Users of a benchtop chiller read its coolant level through a slot in the right front column of an off-white cabinet. A label should make this gauge easy to find.

- In mm: x from the cabinet's middle, z up from the bench.
- The column's front is flat from x = 90.4 to 137.6, where the sheet curves away on both sides, and ends at z = 460.
- The slot is 9 wide and 91 high, centred at x = 124.5, z = 366.5. A clear tube with a red float stands behind it, and all of the slot must stay open.
- The surface is powder-coated steel.
- Water and glycol splash on it, and it is wiped with a damp cloth.
- 1,500 a year.

The label has to frame the slot without covering it, and stay stuck when wet.

I use dark, self-adhesive polyester film, 0.25 mm thick. It contrasts with the off-white cabinet and stands up to water and glycol. Die cutting makes outline and slot in one stroke, so their positions always agree.

The film is 44.5 × 166 mm and reaches from x = 92.5 to 137 and up to z = 457. It thus ends just before the column's bends, and 3 mm below its top edge. On a curve, the film's stiffness would lift its edge, and wiping would peel it further. A label stuck on by hand can be 0.5 mm off, so the right edge keeps 0.6 mm from the bend. From the same left edge, a film 45 mm wide would leave only 0.1 mm there, and would often end up on the curve.

Its slot is 10 × 92 mm, about the same centre as the one in the column, and so has 0.5 mm of play all round. A slot of 9 × 91 mm, like the column's, would leave none: a label that is stuck on 0.5 mm off would hang a strip of film that wide over the opening. To the right of the slot 7.5 mm of film remains, enough to keep the label in one piece while it is peeled off its backing. The outer corners are rounded by 0.5 mm and those of the slot by 0.6 mm.

CAD program (FreeCAD, mm):

```python
"""Gauge label, drawn lying flat.

x is the brief's x, and y is the brief's z, the height above the bench.
The adhesive side is at z = 0, and z points out of the column's front.
"""

import FreeCAD as App
import Part
from FreeCAD import Vector

FILM = 0.25
GAUGE_X = 124.5
SLOT_Z, SLOT = 366.5, (10, 92)  # 0.5 of play all round the column's slot
LABEL_AT, LABEL = (114.75, 374), (44.5, 166)  # the right edge stays 0.6 off the bend


def pad(size, height, radius, at):
    corner = Vector(at[0] - size[0] / 2, at[1] - size[1] / 2, 0)
    box = Part.makeBox(size[0], size[1], height, corner)
    upright = [e for e in box.Edges if e.BoundBox.ZLength > height / 2]
    return box.makeFillet(radius, upright)


label = pad(LABEL, FILM, 0.5, LABEL_AT)
label = label.cut(pad(SLOT, FILM, 0.6, (GAUGE_X, SLOT_Z)))

result = label
Part.show(result)
```
